The glazed tower of a packing machine needs a clear roof that keeps hands and dirt away from the drive below and carries only its own weight. From the centre of the opening, the four rails' inner faces lie at x = ±160 and y = ±420 mm, each with a groove 6.4 mm wide and 12 mm deep, and the rails are fitted round the roof from outside. Square corner posts fill everything beyond x = ±120 and y = ±380, with 3 mm rounded corners; the hall is indoors, cleaning is mild, and 20 roofs are made a year.

The grooves hold the roof on all four sides, so it needs no holes or screws. A 6 mm sheet fits the 6.4 mm grooves with 0.4 mm to spare. Polycarbonate is clear and does not shatter if a tool falls on it.

The corner posts turn the rectangle into a broad cross. One arm is 343.2 mm across x and the other 863.2 mm along y, so each edge enters its groove by 11.6 of the 12 mm. The sides next to the posts stand 1 mm clear of them.

The sheet is routed in one pass round the outline. A router cannot cut a sharp inner corner, so the four inner corners have a 3.2 mm radius, which a 6 mm cutter can follow. The posts' own rounding leaves room for it.

CAD program (FreeCAD, mm):

```python
"""Roof pane."""

import FreeCAD as App
import Part
from FreeCAD import Vector

FRAME_L = 1500
FRAME_D = 920
PANE = 6
TOWER_X = 1100
POST = 80
RAIL = 40
RAIL_X, RAIL_Y = FRAME_L - TOWER_X - 2 * POST, FRAME_D - 2 * POST
PANE_LAP = 11.6


def rect(x0, y0, x1, y1):
    return Part.makeBox(x1 - x0, y1 - y0, PANE, Vector(x0, y0, 0))


pane = rect(-RAIL_X / 2 - RAIL - PANE_LAP, -RAIL_Y / 2 + 1, RAIL_X / 2 + RAIL + PANE_LAP, RAIL_Y / 2 - 1)
pane = pane.fuse(rect(-RAIL_X / 2 + 1, -RAIL_Y / 2 - RAIL - PANE_LAP, RAIL_X / 2 - 1, RAIL_Y / 2 + RAIL + PANE_LAP))
pane = pane.removeSplitter()
corners = [e for e in pane.Edges if abs(e.CenterOfMass.x) < RAIL_X / 2 and abs(e.CenterOfMass.y) < RAIL_Y / 2]

result = pane.makeFillet(3.2, corners)
Part.show(result)
```
